Screwed joints in a gripper need a locating element round the screw: two between the halves of its body and one between a jaw and its finger.

- Both sides of each joint have a flat-bottomed seat, 8 H7, 2.6 mm deep, with a 0.3 mm chamfer at the mouth.
- Screws up to M5 pass through the middle.
- When the joint is opened, the element must stay in one side, and the other side must slip off by hand.
- It is pushed in by hand tools and now and then pulled out with pliers.
- Side load: up to 640 N, from a finger that stalls alone.
- The seats are in hardened steel or in aluminium.
- Needed: 4,500 a year.

The element must stick on one side and slip on the other, so it has two diameters. The foot is 8.015 mm (n6) over 2.4 mm and normally grips its seat; at the tolerance limits it can be 0.005 mm loose. The rest is 7.995 mm (h6) and slides out.

It is turned from 420 stainless bar, hardened to resist wear and marks from pliers, and both diameters are ground together to keep them concentric.

Two seats give 5.2 mm of depth. At 5 mm long the sleeve leaves 0.2 mm, so it never holds the joint open. The 5.3 mm bore passes an M5 screw and leaves a wall of 1.35 mm.

The foot has a long lead, 0.4 mm wide by 0.8 mm, to start the tight fit straight; it also shows which end goes in first. The free end has a plain 0.4 mm chamfer. At 640 N the seats bear less than 55 MPa.

The part in CadQuery (millimetres):

```python
"""Centring sleeve."""

import cadquery as cq

SLEEVE_D, SLEEVE_BORE, SLEEVE_L, SLEEVE_EDGE = 7.995, 5.3, 5, 0.4  # 8 h6, so that housing and fingers slip off
SLEEVE_FOOT_D, SLEEVE_FOOT_L, SLEEVE_LEAD = 8.015, 2.4, 0.8  # 8 n6 at the end with the long lead-in, which sticks in its seat

sleeve = (
    cq.Workplane("XZ")
    .polyline([
        (SLEEVE_BORE / 2, 0),
        (SLEEVE_FOOT_D / 2 - SLEEVE_EDGE, 0),
        (SLEEVE_FOOT_D / 2, SLEEVE_LEAD),
        (SLEEVE_FOOT_D / 2, SLEEVE_FOOT_L),
        (SLEEVE_D / 2, SLEEVE_FOOT_L),
        (SLEEVE_D / 2, SLEEVE_L - SLEEVE_EDGE),
        (SLEEVE_D / 2 - SLEEVE_EDGE, SLEEVE_L),
        (SLEEVE_BORE / 2, SLEEVE_L),
    ])
    .close()
    .revolve(360, (0, 0, 0), (0, 1, 0))
)

result = sleeve
```
